Inside the closed, silicone-greased gear case of a scrubbing deck, this wheel takes the drive from a 52-tooth gear at 52 mm centres and hands it to the front brush roller's 48-tooth gear at 50 mm, both module 1, 20° and of glass-filled PBT. It turns at about 690 rpm on a fixed 6 mm pin through a sintered bush, 6 × 10 × 8, with 8.4 mm free between the faces that hold it in place. The teeth pass on 35 N at rated load and 142 N when the roller jams; 2,000 are needed a year.

The two centre distances and the module fix 52 teeth. What is left to choose is the material and the body.

Both partners are filled PBT, so this gear is acetal: unlike plastics wear each other less. At 8 mm face width a jam gives 142 / (8 × 1 × 0.41) = 43 MPa at the tooth root, which acetal stands for a short time. Rated load gives 11 MPa. Neither sum counts the notch at the root. An idler's teeth are bent both ways in every turn, so cracks would start wherever a flank met the root in a sharp corner: the roots are rounded to 0.3. Such a radius ends 0.23 up the flank, within the clearance of 0.25 under the partners' tips. The teeth are cut thin enough to leave 0.16 mm of backlash with a matching gear.

It is injection moulded, with all teeth in one half of the mould so that no parting line crosses them. Recesses 2.6 deep in both faces leave a 2.8 web in the middle. Hub wall and rim are then 2.5 to 3 as well, so the wheel shrinks evenly and stays round. The bore is 0.08 under the bush for a press fit.

CAD program (CadQuery, mm):

```python
"""Front idler gear."""

import math
import cadquery as cq

PLASTIC_TIGHT = 0.08
MODULE = 1
IDLER_TEETH = 52
GEAR_W = 8
BACKLASH = 0.16
ROOT_R = 0.3                                       # between flank and root; ends under the partners' tips
IDLER_BUSH_D = 10


def polar(r, degrees):
    return r * math.cos(math.radians(degrees)), r * math.sin(math.radians(degrees))


def toothed(teeth):
    """The outline of an involute spur gear of 20 degrees, with a tooth on +x."""
    pitch = MODULE * teeth / 2
    base, root, tip = pitch * math.cos(math.radians(20)), pitch - 1.25 * MODULE, pitch + MODULE
    middle = (root + tip) / 2

    def involute(r):
        a = math.acos(min(base / r, 1))
        return math.tan(a) - a

    def spot(r, side, k):
        half = math.degrees((math.pi * MODULE - BACKLASH) / (4 * pitch) + involute(pitch) - involute(r))
        return polar(r, 360 * k / teeth + side * half)

    outline = cq.Workplane("XY").moveTo(*spot(root, -1, 0))
    for k in range(teeth):
        if k:
            outline = outline.lineTo(*spot(root, -1, k))
        outline = (
            outline.threePointArc(spot(middle, -1, k), spot(tip, -1, k))
            .lineTo(*spot(tip, 1, k))
            .threePointArc(spot(middle, 1, k), spot(root, 1, k))
        )
    wire = outline.close().val()
    return wire.fillet2D(ROOT_R, [corner for corner in wire.Vertices() if math.hypot(corner.X, corner.Y) < root + 0.01])


def gear_blank(teeth, hub):
    """A moulded wheel with its web in the middle."""
    rim = MODULE * teeth / 2 - 4
    pocket = (
        cq.Workplane("XZ")
        .polyline([(hub / 2, 0), (rim, 0), (rim - 0.3, 2.6), (hub / 2 + 0.3, 2.6)])
        .close()
        .revolve(360, (0, 0, 0), (0, 1, 0))
        .edges(">Z")
        .fillet(0.8)
    )
    return (
        cq.Workplane("XY")
        .add(toothed(teeth))
        .toPending()
        .extrude(GEAR_W)
        .cut(pocket)
        .cut(pocket.mirror("XY").translate((0, 0, GEAR_W)))
    )


result = (
    gear_blank(IDLER_TEETH, 15)
    .faces(">Z")
    .workplane(origin=(0, 0, GEAR_W))
    .hole(IDLER_BUSH_D - PLASTIC_TIGHT)
)
```
